Please design the plate that closes the top of the showroom in a hexagonal display case and holds its lamps.

From the plate's centre, front towards -y: two downlights for 42 mm cut-outs sit at x = ±55, y = 0, held by spring clips. A clip bearing at the centre steadies the turning post; it needs a 7.2 mm hole and grips sheet of 2.85 to 3.15 mm. The post pushes it sideways with up to 6.5 N. The lamp lead comes up at x = 64, y = -110.85 through a rubber bush for a 5 mm hole.

The plate is cemented on the top edge of a body 233.6 mm across flats, flush with it, and inside a band 234 mm across flats with 4 mm corner radii. Six pillars for the lid's screws are cemented on top.

The lamps and their wiring give off some 4.5 W in the closed space above, in rooms of up to 35 °C. Quantity: 1,000 a year.

The clip bearing decides the thickness: 3 mm extruded sheet, which holds its thickness to 5 %, so 2.85 to 3.15 mm. Cast sheet varies too much for it. Black acrylic hides the wiring above and cements well to the body and the band.

The plate is laser cut as a hexagon 233.6 mm across flats with 4 mm corners, which leaves 0.2 mm for cement inside the band. The two 42 mm lamp holes and the 5 mm lead hole are cut in the same pass.

The bearing's hole is drilled to 7.2 mm afterwards, since it locates the post. The bearing sits in it with play, so it puts no lasting strain on the edge of the hole. The side load is small: 6.5 N over 7.2 × 3 mm is 0.3 MPa.

Laser-cut edges craze when cement wets them, so the drilled plate is annealed for two hours at 75 °C before it is cemented.

Between each lamp hole and the bearing there are 30 mm of sheet, so the lamps' openings don't weaken the post's support. The lead hole keeps 3.4 mm to the edge and comes up just inside the wall.

CAD program (FreeCAD, mm):

```python
"""Ceiling."""

from math import cos, radians, sin

import FreeCAD as App
import Part
from FreeCAD import Vector

T = 3                       # thickness of the plate, and of the band's wall
BEND_R = 4                  # inside radius of the band's corners; the plate's corners match it
CEMENT = 0.2                # bond line of two-part acrylic cement; 0.05 to 0.35 between body and band, as the sheet varies
BAND_A = 120
INNER_A = BAND_A - T
BODY_A = INNER_A - CEMENT
PIVOT_HOLE = 7.2
LAMP_X = 55
LAMP_HOLE = 42
LEAD_R, LEAD_HOLE = 128, 5      # the lamp lead comes up in this corner
LEAD_XY = (LEAD_R * cos(radians(60)), -LEAD_R * sin(radians(60)))


def hole(x, y, diameter):
    return Part.makeCylinder(diameter / 2, T + 2, Vector(x, y, -1))


corner_r = BODY_A / cos(radians(30))
corners = [
    Vector(corner_r * cos(radians(60 * i)), corner_r * sin(radians(60 * i)), 0)
    for i in range(6)
]
outline = Part.makePolygon(corners + corners[:1])
plate = Part.Face(outline).extrude(Vector(0, 0, T))

upright = [e for e in plate.Edges if e.BoundBox.ZLength > T / 2]
plate = plate.makeFillet(BEND_R, upright)

result = plate.cut([
    hole(0, 0, PIVOT_HOLE),
    hole(-LAMP_X, 0, LAMP_HOLE),
    hole(LAMP_X, 0, LAMP_HOLE),
    hole(*LEAD_XY, LEAD_HOLE),
])
Part.show(result)
```
